Guard doors on an etching machine lie on the outside of their wall, so the door's face stands 10 mm proud of it. A flat butt hinge joins the two, and its wall-side leaf needs support at the door's level.

- Datum: the hinge pin's axis, at the middle of the hinge. The leaf is 50 mm long and reaches from 3 to 20 mm beside the pin.
- Two M4 screws pass through leaf and support into the wall, 12 mm from the pin and 15 mm above and below the middle.
- The door's edge is 1 mm beyond the pin on the other side and must swing freely.
- The door weighs about 4 kg, its centre 0.23 m from the pin, on two hinges 410 mm apart.
- Alkali traces and wiping. 48 a year.

What is missing under the leaf is a slab exactly as thick as the door. 10 mm sheet can be a few tenths off its nominal thickness, so a piece that matches the door is picked with the calliper; that gives the height with no machining of the faces. PVC does not mind alkali, and clear sheet suits a see-through guard.

The slab is 18 × 50 mm with 2 mm corners. It runs from 3 to 21 mm beside the pin, so it backs the whole flat of the leaf and stays 4 mm from the door's edge. Two 4.5 mm holes let the M4 screws pass into the wall, which takes the thread.

The door's weight pulls the upper hinge with about 40 × 0.23 / 0.41 = 22 N, and the screws clamp the slab far harder than that. The router cuts the outline, with the small pieces held on tape, and the holes are drilled.

CAD program (CadQuery, mm):

```python
"""Hinge packer. x runs from the pin's axis, y from the hinge's middle, and z from the wall's face."""

import cadquery as cq

CLEAR = {3: 3.4, 4: 4.5, 5: 5.5, 6: 6.6, 8: 9}  # clearance holes
SIDES = (-1, 1)
WALL = 10
DOOR_T = WALL
HINGE_L = 50
HINGE_W = 40
HINGE_HOLE_X = 12
HINGE_HOLE_Y = 15


result = (
    cq.Workplane("XY", origin=(HINGE_HOLE_X, 0, 0))
    .rect(HINGE_W / 2 - 2, HINGE_L)
    .extrude(DOOR_T)
    .edges("|Z")
    .fillet(2)
    .faces(">Z")
    .workplane(origin=(HINGE_HOLE_X, 0, DOOR_T))
    .pushPoints([(0, s * HINGE_HOLE_Y) for s in SIDES])
    .hole(CLEAR[4])
)
```
